Housing that joins gearbox, axle bearings and suspension arm of a robot's driven wheel. Distances run outward along the axle from the gearbox's face.
- Gearbox: pilot 50 diameter, 3 long; four M5 screws on a 70 circle, at 45°.
- Arm: 12.7 thick, inner face at 12, bore 60. Four M6 screws come through it at 35.7 to each side of the axle and 13 above and below.
- On the axle: two 6005 bearings (25 × 47 × 12) at 8 to 20 and 32 to 44, and a 30 × 47 × 7 seal ending at 53.
- Wheel hub begins at 56; wheel's mid-plane at 60.5.
- Floor load up to 400 N; drive torque up to 20 N m.
- Nothing may reach more than 40 below the axle.
- Indoors, dusty floor. 80 a year.

Both bearings, the gearbox's pilot and the arm's bore must share one axis, so this is a lathe part: 6061 bar, turned and bored from both ends.

The wheel overhangs the outer bearing by 22.5 mm and the bearings are 24 apart. The 400 N therefore becomes 400 × 46.5 / 24 = 775 N at the outer one, little for a 6005. Their seats are 0.02 mm under size for a press fit, and a 42 mm bore between them leaves a shoulder for each outer ring. The outer seat runs on to take the seal.

A 90 mm flange, 12 thick, takes all eight threads, right through. Beyond it a 59.95 mm spigot centres in the arm, with a 6.5 mm wall round the bearings. The flange would reach 45 mm below the axle, so a flat is milled at 36.

CAD program (FreeCAD, mm):

```python
"""Wheel bracket. z runs outward along the axle and y up; the gearbox's face lies at z = -34."""

import math
import FreeCAD as App
import Part
from FreeCAD import Vector

BEARING = {"6000": (10, 26, 8, 15.1), "6001": (12, 28, 8, 17.1), "6005": (25, 47, 12, 32)}  # bore, outside, width, inner ring
PRESS = 0.02
HUB_D, HUB_LONG, HUB_FLAT, HUB_FLANGE, SPIGOT_D, SPIGOT_LONG, HUB_CIRCLE, HUB_SCREW_ANGLE = 90, 34, 36, 12, 60, 19, 76, 20
HUB_BEARINGS = (-26, -2)
GEAR_PILOT = 50
GEAR_CIRCLE = 70
ROCKER_AT = HUB_FLANGE - HUB_LONG
Z = Vector(0, 0, 1)
SIDES = (-1, 1)


def drill(body, points, way, d, depth):
    return body.cut([Part.makeCylinder(d / 2, depth, p, way) for p in points])


def corners(x, y):
    return [(a * x, b * y) for a in SIDES for b in SIDES]


def diagonals(circle):
    return corners(circle / 2 * math.sqrt(0.5), circle / 2 * math.sqrt(0.5))


def turned(points):
    """A body of revolution about z from its half section (diameter, z)."""
    section = [Vector(d / 2, 0, z) for d, z in points]
    face = Part.Face(Part.makePolygon(section + section[:1]))
    return face.revolve(Vector(0, 0, 0), Z, 360)


HUB_SCREWS = corners(HUB_CIRCLE / 2 * math.cos(math.radians(HUB_SCREW_ANGLE)), HUB_CIRCLE / 2 * math.sin(math.radians(HUB_SCREW_ANGLE)))


def wheel_bracket_sections():
    """Outside and inside, each from the gearbox's end to the wheel's."""
    bore, inner, outer = BEARING["6005"][1] - PRESS, HUB_BEARINGS[0] + BEARING["6005"][2], HUB_BEARINGS[1]
    spigot = SPIGOT_D - 0.05
    return ([(HUB_D - 1, -HUB_LONG), (HUB_D, 0.5 - HUB_LONG), (HUB_D, ROCKER_AT), (spigot, ROCKER_AT), (spigot, SPIGOT_LONG - 1), (spigot - 2, SPIGOT_LONG)],
            [(GEAR_PILOT + 1, -HUB_LONG), (GEAR_PILOT, 0.5 - HUB_LONG), (GEAR_PILOT, 4 - HUB_LONG), (bore + 1, 4 - HUB_LONG), (bore, 4.5 - HUB_LONG), (bore, inner), (42, inner),
             (42, outer), (bore, outer), (bore, SPIGOT_LONG - 0.5), (bore + 1, SPIGOT_LONG)])


def make_wheel_bracket():
    outside, inside = wheel_bracket_sections()
    bracket = turned(outside + inside[::-1])
    # the flat keeps the flange within 40 below the axle
    bracket = bracket.cut(Part.makeBox(2 * HUB_D, HUB_D - HUB_FLAT, 2 * HUB_LONG, Vector(-HUB_D, -HUB_D, -HUB_LONG)))
    bracket = drill(bracket, [Vector(x, y, -HUB_LONG) for x, y in HUB_SCREWS], Z, 6, HUB_FLANGE)
    bracket = drill(bracket, [Vector(x, y, -HUB_LONG) for x, y in diagonals(GEAR_CIRCLE)], Z, 5, HUB_FLANGE)
    return bracket.removeSplitter()


result = make_wheel_bracket()
Part.show(result)
```
